This part is the frame of an ETD39 choke core half: it takes flux from the foot of a round centre post and returns it through two outer legs to an identical half. Measured from its back, the leg ends meet the other half at 19.6 to 20.0 mm, in one plane within 0.02 mm, and a stack of 12.5 mm discs continues the post from a flat face at 9.8 mm. A bobbin with a 13.0 mm bore and flanges up to 29.3 mm across reaches to 14.2 mm below the leg ends, while spring clips need an outline 38.2 to 40.0 mm wide and 12.2 to 12.8 mm deep. The post carries 35 µWb peak at 100 kHz; loss in the whole core half, discs included, may reach 2.5 W at 0.2 T and 80 °C. We need 200,000 a year, able to stand a 150 °C varnish bake.

Loss at 100 kHz points to manganese-zinc power ferrite: 5.0 cm³ at about 400 kW/m³ gives 2.0 W. The discs' 1.1 cm³ of like ferrite add 0.4 W, so the half loses about 2.4 W, just inside its 2.5 W. The shape is pressed from powder along the post, fired, and ground on the back, leg ends and stub.

Legs concave on a 30.0 mm circle clear the flanges and keep 63 mm² each. Half the flux gives 0.28 T there and 0.31 T on the bevelled ends, below saturation near 0.4 T. The 5.4 mm yoke has about 67 mm² a side.

Roots get 0.5 mm blends against cracking. The window is 14.4 mm high, so the stub's blend has narrowed to 12.7 mm where the 13.0 mm bore begins. Between the legs the yoke's faces lean in 3° to leave the die. Width and depth are set at 39.1 and 12.6 mm, so that 1% firing scatter stays in band. Small bevels protect the ground edges from chipping.

The model, in CadQuery:

```python
"""Body."""

from math import radians, sqrt, tan
import cadquery as cq

WIDTH = 39.1  # ETD39: 38.2 to 40.0
HEIGHT = 19.8  # ETD39: 19.6 to 20.0
DEPTH = 12.6  # ETD39: 12.2 to 12.8
POST_D = 12.5  # ETD39: 12.2 to 12.8, in a bobbin bore of 13.0; mid-range for the 1% firing scatter
WINDOW_D = 30  # ETD39: 29.3 to 30.9; room for the firing scatter and for legs that toe in
WINDOW_H = 14.4  # ETD39: 14.2 at least; higher so that the blends clear the bobbin as fired
CORNER_R = 0.5
CREASE_Z = 2  # between the legs, the yoke's faces lean in above this height
YOKE_DRAFT = 3
YOKE_EDGE_R = 0.5
ROOT_R = 0.5
STUB_H = 4.4
END_CHAMFER = 0.15  # leg ends and back
SEAM_CHAMFER = 0.1  # the stub's rim
YOKE_H = HEIGHT - WINDOW_H
STUB_TOP = YOKE_H + STUB_H

# Yoke, drafted to the full depth at the crease; its rear mirrors its front
foot = DEPTH + 2 * CREASE_Z * tan(radians(YOKE_DRAFT))
top = foot - 2 * YOKE_H * tan(radians(YOKE_DRAFT))
yoke = (
    cq.Workplane("YZ", origin=(-WIDTH / 2, 0, 0))
    .polyline([(-foot / 2, 0), (foot / 2, 0), (top / 2, YOKE_H), (-top / 2, YOKE_H)])
    .close()
    .extrude(WIDTH)
    .edges("|X")
    .edges(">Z")
    .fillet(YOKE_EDGE_R)
)

# Legs, concave toward the winding
corner_x = sqrt((WINDOW_D / 2) ** 2 - (DEPTH / 2) ** 2)
leg = (
    cq.Workplane("XY")
    .moveTo(corner_x, -DEPTH / 2)
    .lineTo(WIDTH / 2, -DEPTH / 2)
    .lineTo(WIDTH / 2, DEPTH / 2)
    .lineTo(corner_x, DEPTH / 2)
    .threePointArc((WINDOW_D / 2, 0), (corner_x, -DEPTH / 2))
    .close()
    .extrude(HEIGHT)
    .edges("|Z")
    .edges("<X")
    .fillet(CORNER_R)
)
body = yoke.union(leg).union(leg.rotate((0, 0, 0), (0, 0, 1), 180))

# Stub of the post
body = body.union(cq.Workplane("XY").circle(POST_D / 2).extrude(STUB_TOP))

# Blends round the roots of legs and stub, running out down the yoke's faces
body = (
    body.edges("not %LINE")
    .filter(lambda e: CREASE_Z < e.Center().z < YOKE_H + ROOT_R)
    .fillet(ROOT_R)
)

# Trim to the outline of the pressing die
die = (
    cq.Workplane("XY")
    .box(WIDTH, DEPTH, HEIGHT, centered=(True, True, False))
    .edges("|Z")
    .fillet(CORNER_R)
)
body = body.intersect(die)

# Bevels round the ground faces
body = body.faces("<Z or >Z").edges().chamfer(END_CHAMFER)
body = body.faces("|Z").faces(">Z[-2]").edges().chamfer(SEAM_CHAMFER)

result = body
```
